A wing spar is made of round aluminium tubes that get smaller toward the tip. This part joins the last two. Datum: the outer end of the larger tube.

- Larger tube: 19.05 mm outside, 1.5 mm wall.
- Smaller tube: 12.7 mm outside; it goes inside the larger one and carries on outward.
- Both joints are bonded.
- Bending at the joint: 24 N m, with 100 N of shear, at 3 g.
- The part must not slide into the larger tube during bonding, where nobody can see it.
- Outside the tubes, foam surrounds the spar: nothing may stand out beyond 19.05 mm.
- Make 40 a year.

The gap between the tubes is a plain ring, so the part is turned from 6061-T6 bar. Its outside is 15.85 mm in a 16.05 mm bore, and its own bore is 12.9 mm over a 12.7 mm tube. That leaves 0.1 mm all round for adhesive in both joints.

Length carries the bending. Over 60 mm, 24 N m becomes a pair of forces about 40 mm apart, 600 N each. Spread over a third of the length on a 12.7 mm tube, that is about 2.4 MPa, which a bonded joint can take. A short ring would load the bond far harder.

A lip 2 mm thick stops against the end of the larger tube, so the part can't slide in. It has the tube's own 19.05 mm diameter and doesn't stand out. The other end has a 0.5 mm chamfer to lead it in.

CAD program (FreeCAD, mm):

```python
"""Tip bush. z = 0 is its inner end and z runs toward the wing's tip; the larger tube ends at z = 58."""

import FreeCAD as App
import Part
from FreeCAD import Vector

TIP_SPAR = (19.05, 1.5)
OUTER_SPAR = (12.7, 0.9)
SPAR_BUSH_L = 60


def turned(profile):
    """A piece revolved about z from (radius, z) points."""
    points = [Vector(x, 0, z) for x, z in profile]
    face = Part.Face(Part.makePolygon(points + points[:1]))
    return face.revolve(Vector(0, 0, 0), Vector(0, 0, 1), 360)


outer = TIP_SPAR
hole = OUTER_SPAR[0] + 0.2

r, out, lip = hole / 2, outer[0] / 2 - outer[1] - 0.1, outer[0] / 2

result = turned([(r, 0), (out - 0.5, 0), (out, 0.5), (out, SPAR_BUSH_L - 2), (lip, SPAR_BUSH_L - 2), (lip, SPAR_BUSH_L), (r, SPAR_BUSH_L)])
Part.show(result)
```
